First link of a powered prosthetic finger, 900 a year. Datum: knuckle axis and mid-plane; x to the fingertip, z to the back of the hand.
- Knuckle: two bushes, 4.46 mm outside, either side of a fixed foot 8.6 mm wide with its contacts. Together they take 280 N, when the drive stalls with the fingertip curled against an object. Closing ends against the foot, with 90 N.
- Gearmotor: 10 mm across, 41.5 mm long, from x = 0 along z = 12.5. Its gear carrier, 10 mm wide, reaches back to x = −16.3 and takes M1.6 screws at x = −14.4, z = −3.9, true to the knuckle within 0.05 mm. A separate cowl, screwed to the carrier, covers the gears behind x = −2.5 and above z = 1.7.
- Fingertip: 2.5 mm pins at x = 48, z = 10.5; its ears fill y = 3.6 to 5.9 each side, and a clip on each pin y = 6 to 6.5.
- Tendon roller, 9.8 mm long: 1.5 mm pin at x = 39.5, z = 5.3.
- Return spring, 4 mm across: 1.5 mm pin at x = 51.6, z = 15.2.
- Two motor leads go down to contacts riveted inside at x = 15, z = 1.5, apart from the tendon.

So many bores, ducts and slots cross in this piece that I sinter it from PA12 powder, which needs no draw direction. Powder doesn't hold bearing sizes, so the bushes' bores and the carrier's screw seats are reamed in one jig; that gives the 0.05 mm.

Round the motor it is a tube, 14.2 mm wide with a 10.3 mm bore. Behind, it opens into two lugs 10.1 mm apart, which take the carrier and straddle the foot. Each lug is 2.05 mm thick, of which 1.75 mm bears on the bush behind a lead-in; 140 N on that 4.5 mm bore makes 18 MPa. A ribbed bridge ties the lugs together and is the closing stop.

At the front a tongue stands between two cheeks, so each fingertip pin is held on both sides of its ear. The tongue is slotted 4.4 mm wide, and the spring sinks into it. Each motor lead has its own 1.2 mm duct, with a 0.8 mm wall toward the tendon.

CAD program (CadQuery, mm):

```python
"""Long housing."""

import cadquery as cq

LINK = {"long": 48, "short": 40.5}  # knuckle to middle pivot
PIVOT_Z = 10.5
MOTOR_D = 10
MOTOR_Z = 12.5
MOTOR_L = {size: length - 6.5 for size, length in LINK.items()}
CARRIER_BACK = -16.3
MOTOR_LIMB = 2.5
LIMB_OUT = 5.9
WHEEL_ROOM = 7.3
LEDGE_R, LEDGE_T, LEDGE_IN, LEDGE_FRONT = WHEEL_ROOM - 0.1, 1.5, 3.5, 1  # inside each lug, under the carrier's motor limb
CARRIER_SCREW_X = -14.4
CARRIER_SCREW_Z = 3.9
LINK_W, LINK_TOP, LINK_BOTTOM, LINK_WALL = 14.2, 19, 3, 1
LUG_IN, CHANNEL_W, COWL_Z, FLARE_END = 5.05, 9, 1.7, 19
BRIDGE_X, BRIDGE_T, RIB_W, RIB_TOP = 7, 1.5, 4.4, 7  # the closing stop
LUG_BORE = 4.5
PIVOT_D = 2.5
PIN_HOLE = 1.55
M16_CLEAR, M16_SINK = 1.8, 3  # countersunk M1.6
ROLLER_L = 9.8
ROLLER_BACK = 8.5
ROLLER_Z = 5.3
ROLLER_FLANGE_D = 4.2
TONGUE_W = 6.8
EAR_R = 4.4
TUBE_BACK = 4.7
CHEEK_IN = 6.2
CHEEK_OUT = 8.1
CHEEK_BACK = 15
CLIP_SEAT = 6.6
CLIP_WAY = 5.2
SPRING_SLOT, HORN, HORN_R = 4.4, (3.6, 4.7), 1.7  # the spring's pin in the first link, from the pivot
SPRING_WAY = [(8, 9), (-1.5, 9), (-1.5, 0.3), (-4, -4.6), (8, -4.6)]  # the tongue's slot: as the finger closes, the spring sinks in between the two pivots
WIPER_AT = (16.4, 1.5)
RIVET_HOLE = 1.05
RIVET_X = 15
RIVET_WELL = (2.3, 1.2)
RIVET_CAP_D, RIVET_CAP_T = 3.6, 0.5
DUCT_D, DUCT_X, DUCT_Y, DUCT_Z, DUCT_WALL, LEAD_GROOVE = 1.2, 17.5, 5.55, (3.7, 9.4), 0.8, 1.4  # a motor lead's own way
LUG_NOSE = -0.5
X, Y, Z = cq.Vector(1, 0, 0), cq.Vector(0, 1, 0), cq.Vector(0, 0, 1)
SIDES = (1, -1)


def outline(corners):
    """A sketch through corners (u, v) or, rounded, (u, v, radius)."""
    points = [c[:2] for c in corners]
    sketch = cq.Sketch().polygon(points + points[:1])
    for u, v, radius in (c for c in corners if len(c) == 3):
        sketch = sketch.reset().vertices(cq.selectors.NearestToPointSelector((u, v, 0))).fillet(radius)
    return sketch.reset()


def plate(corners, width):
    """An outline seen from the side, extruded to a width about the middle."""
    return cq.Workplane("XZ", origin=(0, width / 2, 0)).placeSketch(outline(corners)).extrude(width)


def rod(start, along, d, length):
    return cq.Workplane(cq.Plane(start, normal=along)).circle(d / 2).extrude(length)


def bore(start, along, d, depth, mouth=0):
    """The tool for a hole, with a 90 degree countersink or lead-in of the diameter mouth."""
    tool = rod(start, along, d, depth)
    if mouth:
        cone = cq.Solid.makeCone(mouth / 2, d / 2, (mouth - d) / 2, cq.Vector(*start), along)
        tool = tool.union(cq.Workplane(obj=cone))
    return tool


def slab(xs, ys, zs):
    """A box between limits; a single number is a width about the middle."""
    spans = [sorted(s) if isinstance(s, tuple) else (-s / 2, s / 2) for s in (xs, ys, zs)]
    corner = tuple(a for a, b in spans)
    return cq.Workplane("XY", origin=corner).box(*(b - a for a, b in spans), centered=False)


def link_section(half, bottom, top, round_below, round_above):
    return outline([(-half, bottom, round_below), (half, bottom, round_below), (half, top, round_above), (-half, top, round_above)])


def cowl_zone():
    """What belongs to the cowl, seen from the side."""
    return [(-20, COWL_Z), (-6.5, COWL_Z), (-MOTOR_LIMB, 6), (-MOTOR_LIMB, 20), (-20, 20)]


def cheeks():
    """They hold the middle pivots' outer ends, so that a pinch from the side bears on a span of 14 mm."""
    plan = [(EAR_R, CHEEK_IN), (EAR_R, CHEEK_OUT), (-TUBE_BACK - 2, CHEEK_OUT), (-CHEEK_BACK, CHEEK_IN)]
    return (
        rod((0, 0, 0), Y, 2 * EAR_R, CHEEK_OUT)
        .union(slab((-CHEEK_BACK, 0), (0, CHEEK_OUT), 2 * EAR_R))
        .intersect(cq.Workplane("XY", origin=(0, 0, -EAR_R - 1)).polyline(plan).close().extrude(2 * (EAR_R + 1)))
        .cut(slab((-CLIP_WAY / 2, EAR_R + 1), (0, CLIP_SEAT), 2 * EAR_R + 1))
        .mirror("XZ", union=True)
    )


def ledges():
    """The carrier's motor limb bears on them when the finger opens, so that the gearmotor is no lever."""
    return (
        cq.Workplane("XZ", origin=(0, -LEDGE_IN, 0))
        .circle(LEDGE_R)
        .circle(LEDGE_R - LEDGE_T)
        .extrude(LUG_IN - LEDGE_IN)
        .intersect(slab((-MOTOR_LIMB, LEDGE_FRONT), LINK_W, (0, MOTOR_Z)))
        .mirror("XZ", union=True)
    )


size = "long"

length, half = LINK[size], LINK_W / 2
end, floor = length - TUBE_BACK, LINK_BOTTOM + LINK_WALL
horn = (length + HORN[0], PIVOT_Z + HORN[1])

link = (
    cq.Workplane("YZ", origin=(-MOTOR_LIMB, 0, 0))
    .placeSketch(link_section(half, LINK_BOTTOM, LINK_TOP, 3.5, LINK_TOP - MOTOR_Z))
    .extrude(end + MOTOR_LIMB)
    .union(plate([(CARRIER_BACK, -LIMB_OUT, 1), (2, -LIMB_OUT, 5), (FLARE_END, LUG_NOSE, 2), (FLARE_END, 8), (CARRIER_BACK, 8)], LINK_W))
    .cut(plate(cowl_zone(), LINK_W))
)
tongue = (
    plate([(end - 1, PIVOT_Z - 3), (length, PIVOT_Z - 3.5), (horn[0] + 1.1, horn[1] - 1.2), (horn[0] + 0.4, horn[1] + 1.6), (end - 1, LINK_TOP - 1.2)], TONGUE_W)
    .union(rod((length, TONGUE_W / 2, PIVOT_Z), -Y, 2 * EAR_R, TONGUE_W))
    .union(rod((horn[0], TONGUE_W / 2, horn[1]), -Y, 2 * HORN_R, TONGUE_W))
)
link = (
    link.union(tongue)
    .cut(plate(SPRING_WAY, SPRING_SLOT).translate((length, 0, PIVOT_Z)))
    .union(cheeks().translate((length, 0, PIVOT_Z)))
)

# Motor bore, the gap between the lugs, and the tendon's channel.
link = link.cut(bore((-MOTOR_LIMB, 0, MOTOR_Z), X, MOTOR_D + 0.3, MOTOR_L[size] + MOTOR_LIMB + 0.4, MOTOR_D + 0.8))
link = link.cut(plate([(CARRIER_BACK, -LIMB_OUT), (FLARE_END, -LIMB_OUT), (FLARE_END, LINK_BOTTOM), (BRIDGE_X, LINK_BOTTOM), (BRIDGE_X, floor), (FLARE_END, floor),
                       (FLARE_END, 9), (0, 9), (0, MOTOR_Z), (CARRIER_BACK, MOTOR_Z)], 2 * LUG_IN))
link = link.cut(cq.Workplane("YZ").placeSketch(link_section(CHANNEL_W / 2, floor, MOTOR_Z, 1, 0.1)).extrude(MOTOR_L[size] + 0.4))
link = link.cut(slab((length - ROLLER_BACK - ROLLER_FLANGE_D / 2 - 0.4, end), ROLLER_L + 0.4, (0, ROLLER_Z + ROLLER_FLANGE_D / 2 + 0.3)))
link = link.union(ledges())

# A ribbed bridge between the lugs meets the foot 1 degree past closed, with 90 N at stall.
link = link.union(slab((BRIDGE_X, FLARE_END), 2 * LUG_IN, (LINK_BOTTOM, LINK_BOTTOM + BRIDGE_T)))
link = link.union(plate([(BRIDGE_X, floor), (FLARE_END + 6, floor), (FLARE_END - 3, RIB_TOP), (BRIDGE_X, RIB_TOP)], RIB_W))

# Each motor lead lies in a groove that the motor shuts, and drops to its tag through a duct that is walled off from the tendon.
left, right, outer = DUCT_X - LEAD_GROOVE / 2, DUCT_X + LEAD_GROOVE / 2, DUCT_Y + DUCT_D / 2 + 0.05
low, high, last = MOTOR_Z - LEAD_GROOVE / 2, MOTOR_Z + LEAD_GROOVE / 2, MOTOR_L[size] + 0.4
link = link.cut(plate([(left, DUCT_Z[1]), (left, high, 2.5), (last, high), (last, low), (right, low, 2.2), (right, DUCT_Z[1])], 2 * outer))
for side in SIDES:
    inner = side * (DUCT_Y - DUCT_D / 2 - DUCT_WALL)
    inward = Y * -side
    link = (
        link.union(slab((left - DUCT_WALL, FLARE_END), (inner, side * LUG_IN), (floor, DUCT_Z[1])))
        .cut(slab((left, right), (inner, side * outer), (-LIMB_OUT, DUCT_Z[0])))
        .cut(bore((DUCT_X, side * DUCT_Y, DUCT_Z[0]), Z, DUCT_D, DUCT_Z[1] - DUCT_Z[0]))
        .cut(bore((RIVET_X, side * half, WIPER_AT[1]), inward, RIVET_CAP_D + 0.2, RIVET_CAP_T))
        .cut(bore((RIVET_X, side * half, WIPER_AT[1]), inward, *RIVET_WELL))
        .cut(bore((RIVET_X, side * half, WIPER_AT[1]), inward, RIVET_HOLE, half))
        .cut(bore((CARRIER_SCREW_X, side * half, -CARRIER_SCREW_Z), inward, M16_CLEAR, half, M16_SINK))
        .cut(bore((0, side * half, 0), inward, LUG_BORE, half, LUG_BORE + 0.6))
    )
link = link.cut(plate([(end - 1.8, LINK_BOTTOM), (end, LINK_BOTTOM), (end, LINK_BOTTOM + 2.5)], LINK_W))
link = link.cut(bore((length, CHEEK_OUT, PIVOT_Z), -Y, PIVOT_D, 2 * CHEEK_OUT))
for x, z in (horn, (length - ROLLER_BACK, ROLLER_Z)):
    link = link.cut(bore((x, CHEEK_OUT, z), -Y, PIN_HOLE, 2 * CHEEK_OUT))

result = link
```
